This part turns a floor jack's handle strokes into pump strokes. Datum is its pivot axis, on two 13.8 mm pins in side plates 160 mm apart inside. The handle stands upright at rest, 16 mm ahead of the pivot, and swings back 66 degrees. Its foot is 34.6 mm in diameter, with a 27 mm neck 66 mm above the pivot where a bolt must retain it; the hand pushes 350 N, about 1,020 mm up. The pump's slotted head, 20 mm thick and 54 mm left of centre, is driven by a 12 mm cross pin, 14 mm behind and 19 above the pivot at rest, with 15.3 kN. Inside the handle's line runs a release spindle, 14 mm above and 8 mm below, with a 36 mm gear level with the pivot. On the pivot's axis this meshes with a like gear behind it, so the part must be open there. At rest the part stands on a face 22 mm below the pivot. A return spring's leg pushes on it from behind. Yearly need: 4,000.

Tube, yoke, pin ears and gear housing point in different directions, so I cast them as one piece in ductile iron. The sand mould parts through the tube's axis, with 1 degree of draft on most faces.

The tube is 44 mm outside, with a 35 mm bore 79 mm deep. The hand's moment at its root, about 330 Nm, gives 66 MPa. A boss on the side takes an M10 bolt into the handle's neck.

The yoke is a web with a 9 mm rim, hollowed from behind for lightness, and its bosses come within 0.5 mm of the side plates. Two ears, 9 mm thick and 22 mm apart at the parting, straddle the pump head; the draft leaves them 8 mm thick at the pin, where each bears 7.65 kN, or 80 MPa. A hood with a 6 mm wall covers the front of the gear and leaves 3 mm round its teeth; behind, it is open for the second gear. The bridge below it holds the spindle's 8 mm end and is also the rest stop.

Bosses, foot and mouth are cast with 2 mm of stock and machined, together with the bores. The M10 hole is then drilled and tapped in a jig.

CAD program (FreeCAD, mm):

```python
"""Handle socket."""

import math

import FreeCAD as App
import Part
from FreeCAD import Vector

INSIDE = 80
PIVOT = (514, 134)
STOCK = 2
DECK = 112
PUMP = (533, -54)
GEAR_R = 16
HOOD_R = 21
SOCKET_FLOOR = 55
SOCKET_D, SOCKET_BORE, SOCKET_Z, SET_BOLT_Z, SET_BOSS = 44, 35, (48, 134), 66, 29
WEB_X, WEB_Y, WALL, BOSS_R, BOSS_Y = (-27, -9), (-74, 78), 9, 15, INSIDE - 0.5
BRIDGE_Z = (DECK - PIVOT[1], -12)
DRIVE_PIN, DRIVE_PIN_D, EAR_GAP, PIVOT_D, SPINDLE_D = (14, 19), 12, 22, 14, 14
COIL_Y = 23


def along_x(y=0, z=0):
    return Vector(0, y, z), Vector(1, 0, 0)


def along_y(x=0, z=0):
    return Vector(x, 0, z), Vector(0, 1, 0)


def along_z(x=0, y=0):
    return Vector(x, y, 0), Vector(0, 0, 1)


def rod(d, start, end, axis):
    """A round feature from start to end along the axis."""
    origin, direction = axis
    return Part.makeCylinder(d / 2, end - start, origin + direction * start, direction)


PARTING = -GEAR_R  # through the tube's axis
TUBE = along_z(-GEAR_R, 0)
WEB_FACE = 1 - GEAR_R


def rounded(points, radius, x, inset=0):
    """A convex (y, z) polygon at x with its corners rounded, drawn in by inset all round."""
    r = radius - inset if radius else 0
    corners = []
    for before, point, after in zip(points[-1:] + points[:-1], points, points[1:] + points[:1]):
        corner = Vector(x, *point)
        back = (Vector(x, *before) - corner).normalize()
        ahead = (Vector(x, *after) - corner).normalize()
        inward = (back + ahead).normalize()
        half = back.getAngle(ahead) / 2
        corner = corner + inward * (inset / math.sin(half))
        corners.append((
            corner + back * (r / math.tan(half)),
            corner + inward * (r / math.sin(half) - r),
            corner + ahead * (r / math.tan(half)),
        ))
    edges = []
    for corner, following in zip(corners, corners[1:] + corners[:1]):
        if radius:
            edges.append(Part.Arc(*corner).toShape())
        edges.append(Part.LineSegment(corner[2], following[0]).toShape())
    return Part.Wire(edges)


def tapered(points, radius, start, end, taper):
    """A rounded (y, z) polygon drawn out from x = start to x = end, narrowing by the taper."""
    inset = abs(end - start) * math.tan(math.radians(taper))
    return Part.makeLoft(
        [rounded(points, radius, start), rounded(points, radius, end, inset)], True, True
    )


def drafted(points, radius, front, rear):
    """A (y, z) outline drawn out from the parting to x = front and x = rear."""
    return tapered(points, radius, PARTING, front, 1).fuse(tapered(points, radius, PARTING, rear, 1))


def slab(y0, y1, z0, z1, front=-60, rear=40):
    return drafted([(y0, z0), (y1, z0), (y1, z1), (y0, z1)], 0, front, rear)


def socket_hood(inset):
    """The hood in front of the gear, or, inset by its wall, the room inside it."""
    radius = HOOD_R + 6 - inset
    return Part.makeCylinder(radius, 44, Vector(-GEAR_R, 0, -30)).fuse(
        Part.makeCone(radius, radius - 6, 48, Vector(-GEAR_R, 0, 14))
    )


def socket_room():
    return socket_hood(6).common(slab(-40, 40, BRIDGE_Z[1], SOCKET_Z[0]))


def crosswise(points):
    """An (x, z) polygon extruded across the whole socket."""
    outline = Part.makePolygon([Vector(x, -90, z) for x, z in points + points[:1]])
    return Part.Face(outline).extrude(Vector(0, 180, 0))


def socket_casting():
    """The whole socket as cast, with stock on its bosses, foot and mouth."""
    (near, far), foot = WEB_Y, BRIDGE_Z[0] - STOCK
    yoke = [(near, -BOSS_R - 1), (far, -BOSS_R - 1), (far, 40), (16, 89), (-16, 89), (near, 45)]
    pocket = [
        (near + WALL, -30), (far - WALL, -30), (far - WALL, 35), (16, 77), (-16, 77), (near + WALL, 40)
    ]
    ear = crosswise(
        [(-GEAR_R, -BOSS_R), (6, 1 - BOSS_R), (28, 14), (28, 28), (12, 35), (-GEAR_R, 37)]
    )
    ear = ear.makeFillet(6, [e for e in ear.Edges if e.Length > 100 and e.CenterOfMass.x > 27])
    boss = rod(2 * BOSS_R, -90, 90, along_y()).fuse(
        crosswise([
            (0, BOSS_R), (-GEAR_R, BOSS_R + 0.5), (WEB_X[0], BOSS_R),
            (WEB_X[0], -BOSS_R), (-GEAR_R, -BOSS_R - 0.5), (0, -BOSS_R),
        ])
    )

    bottom, top = SOCKET_Z[1] - 6, SOCKET_Z[1] + STOCK
    mouth = rod(SOCKET_D + 5, bottom, top, TUBE)
    mouth = mouth.makeFillet(2.2, [e for e in mouth.Edges if abs(e.CenterOfMass.z - bottom) < 1e-3])
    mouth = mouth.makeFillet(5.5, [e for e in mouth.Edges if abs(e.CenterOfMass.z - top) < 1e-3])
    tube = (
        rod(SOCKET_D, 40, SOCKET_Z[1] - 3, TUBE)
        .fuse(mouth)
        .common(slab(-40, 40, SOCKET_Z[0], SOCKET_Z[1] + STOCK))
    )

    recess = tapered(pocket, 3, WEB_FACE, WEB_FACE + 20, -2)
    recess = recess.makeFillet(
        2.5, [e for e in recess.Edges if abs(e.CenterOfMass.x - WEB_FACE) < 1e-3]
    )

    web = drafted(yoke, 5, *WEB_X)
    web = web.makeFillet(2.5, [
        e for e in web.Edges
        if min(abs(e.CenterOfMass.x - x) for x in WEB_X) < 1e-3 and e.CenterOfMass.z > BOSS_R
    ])
    body = (
        web
        .fuse(socket_hood(0).common(slab(-40, 40, foot, 60, rear=WEB_FACE)))
        .cut(recess)
        .cut(socket_room())
        .removeSplitter()
        .fuse(tube)
        .fuse(slab(-15, 15, foot, BRIDGE_Z[1], WEB_X[0], -6))  # the spindle's lower bearing
        .fuse(slab(COIL_Y - 8, COIL_Y - 3, 14, 38, WEB_X[0] + 4, WEB_X[1]))  # seats the spring's leg
        .fuse(
            Part.makeCone(10, 9, 14, Vector(SET_BOSS - GEAR_R - 14, 0, SET_BOLT_Z), Vector(1, 0, 0))
        )
        .removeSplitter()
    )
    for y in (near, PUMP[1] + EAR_GAP / 2):
        body = body.fuse(ear.common(slab(y, y + WALL, -40, 60))).removeSplitter()
    for y0, y1 in ((-BOSS_Y - STOCK, near + WALL), (far - WALL, BOSS_Y + STOCK)):
        body = body.fuse(boss.common(slab(y0, y1, -40, 60))).removeSplitter()
    return body


# machined bosses, foot and mouth
machined = Part.makeBox(
    200, 2 * BOSS_Y, SOCKET_Z[1] - BRIDGE_Z[0], Vector(-100, -BOSS_Y, BRIDGE_Z[0])
)

result = (
    socket_casting()
    .common(machined)
    .cut(rod(SOCKET_BORE, SOCKET_FLOOR, SOCKET_Z[1], TUBE))
    .cut(rod(SPINDLE_D, SOCKET_Z[0] - 2, SOCKET_FLOOR, TUBE))
    .cut(rod(8, BRIDGE_Z[0], 0, TUBE))
    .cut(rod(10, -GEAR_R, 20, along_x(0, SET_BOLT_Z)))  # M10
    .cut(rod(PIVOT_D, -INSIDE, WEB_Y[0] + WALL + 2, along_y()))
    .cut(rod(PIVOT_D, WEB_Y[1] - WALL - 2, INSIDE, along_y()))
    .cut(rod(DRIVE_PIN_D, -INSIDE, -30, along_y(*DRIVE_PIN)))
    .removeSplitter()
)
Part.show(result)
```
